The housing of a vacuum trap is lowered by hand onto its base after each cleaning, and twelve equally spaced screws would let it go on in twelve positions. This pin must allow only one.

- It sits in the housing's flange, 9 mm thick, in a 5.98 mm through hole on the 192 mm screw circle, midway between two screws. Nothing may stand above the flange.
- Closed, the base's top face is 3.9 mm below the flange. The base's rim is 4 mm thick, with open space beneath.
- The rim has one 8 mm hole for the pin. Its screw holes are 7 mm, for 6 mm screws.
- A centring ring at the seal, 0.15 mm loose a side in the housing and again in the base, centres one on the other.
- A loose spacer ring between the flanges, 183 mm outside, can shift 0.45 mm sideways and must not touch the pin.
- The housing may be set down on the pin; the whole trap weighs under 12 kg.
- Indoor air, 150 °C bakes.
- Yearly need: 200.

At the eleven wrong positions where the screws line up, the pin must land on solid rim and hold the housing visibly off its seat. It stands 10 mm proud against a closed gap of 3.9 mm, so the flange stays 6.1 mm too high on that side.

The body is 7.5 mm thick. A 6 mm one would drop into a screw hole with the housing half a pitch out. In its own 8 mm hole it has 0.25 mm a side, less than the screws' 0.5 mm, so it lines up the two screws beside it. The centring ring's play adds up to 0.3 mm at the middle, and the screws opposite the pin can be 0.25 + 2 × 0.3 = 0.85 mm out; the housing is then nudged by hand until they start. The pin's body also stays 0.75 mm from the centred spacer ring, more than that ring's float.

The nose tapers to 4.5 mm over 2.5 mm and finds the hole from 1.75 mm off centre. The straight body still fills 3.6 mm of the 4 mm rim.

The 6 mm shank is pressed in until the body's shoulder meets the flange. At 8 mm long it ends 1 mm below the top. It is turned from 304, shank and body in one chucking so that they run true.

CAD program (CadQuery, mm):

```python
"""Locating pin. Its shoulder, at z = 0, is pressed home against the flange."""

import cadquery as cq

FLANGE_T = 9
EDGE = 0.5
PIN_D = 6
PIN_SUNK = 1
PIN_PROUD = 10
KEY_D, KEY_TIP_D, KEY_NOSE = 7.5, 4.5, 2.5  # the pin's body enters no screw hole

pin = (
    cq.Workplane("XZ")
    .moveTo(0, -PIN_PROUD)
    .lineTo(KEY_TIP_D / 2, -PIN_PROUD)
    .lineTo(KEY_D / 2, -PIN_PROUD + KEY_NOSE)
    .lineTo(KEY_D / 2, 0)
    .lineTo(PIN_D / 2, 0)
    .lineTo(PIN_D / 2, FLANGE_T - PIN_SUNK - EDGE)
    .lineTo(PIN_D / 2 - EDGE, FLANGE_T - PIN_SUNK)
    .lineTo(0, FLANGE_T - PIN_SUNK)
    .close()
    .revolve(360, (0, 0, 0), (0, 1, 0))
)

result = pin
```
